- Carries one phase's current from the middle of three stacked slip rings to an output lead, in a small wind turbine.
- Datum: the middle ring's centre, on the stack's axis.
- The rings are 30 mm in bore and 7 wide, centred at −10, 0 and +10. This piece takes the current from the bore of the one at 0 and must stay insulated from the one above.
- Plastic is moulded round it afterwards. The moulding's bore is 22.8 mm across, and its top is at +20.5.
- The lead has 6 mm² of copper. It is attached near the top, 6.2 mm from the axis, and hangs down the middle.
- Two more such conductors arrive at the same height, 120 degrees to each side.
- 20 A rated, 30 A in a storm.
- 20,000 needed each year.

A strip of ETP copper, 6 × 1 mm, matches the lead's 6 mm² and runs at 5 A/mm² in a storm. It is stamped, bent and tinned, which suits the soldering at both ends.

The foot lies against the ring's bore from −3 to +1.5. If the strip ran straight up from there, its corners would touch the upper ring. So it steps in by 1.4 mm and is clear by +3.9, well before that ring begins at +6.5. The leg's corners then pass 1.4 mm inside the ring, which the moulding fills, and its inner face stays 0.9 mm behind the moulding's bore.

At +18 the strip turns inward to an eye of 3.4 mm for the lead. It ends 3.2 mm from the axis, which leaves 2.5 mm to each neighbouring conductor. The bends have an inside radius of 1 mm, equal to the strip's thickness, so that the copper does not crack.

CAD program (build123d, mm):

```python
"""Middle ring tag."""

import math
from build123d import *

RING_BORE = 30
RING_Z = (-10, 0, 10)
TAG_W, TAG_T, TAG_FOOT, TAG_TIP, TAG_EYE = 6, 1, 4.5, 3.2, 3.4
TAG_FROM, TAG_JOG, TAG_JOG_ANGLE, TAG_ARM_Z = -3, 1.4, 30, 18  # it steps in to clear the ring above
TAG_HEEL = math.sqrt(RING_BORE ** 2 - TAG_W ** 2) / 2
LEAD_R = 6.2  # where a lead is soldered into its tag's eye


def tan(degrees):
    return math.tan(math.radians(degrees))


def tag_line(ring_z):
    """The corners of a tag's centre line: radius, z."""
    foot, knee = TAG_HEEL - TAG_T / 2, ring_z + TAG_FROM + TAG_FOOT
    return [(foot, ring_z + TAG_FROM), (foot, knee), (foot - TAG_JOG, knee + TAG_JOG / tan(TAG_JOG_ANGLE)), (foot - TAG_JOG, TAG_ARM_Z), (TAG_TIP, TAG_ARM_Z)]


ring_z = RING_Z[1]

corners = tag_line(ring_z)
with BuildPart() as part:
    with BuildLine(Plane.XZ):
        FilletPolyline(*corners, radius=1.5 * TAG_T)
    with BuildSketch(Plane.XY.offset(corners[0][1])), Locations((corners[0][0], 0)):
        Rectangle(TAG_T, TAG_W)
    sweep()
    with Locations((LEAD_R, 0, TAG_ARM_Z)):
        Hole(TAG_EYE / 2)

result = part.part
```
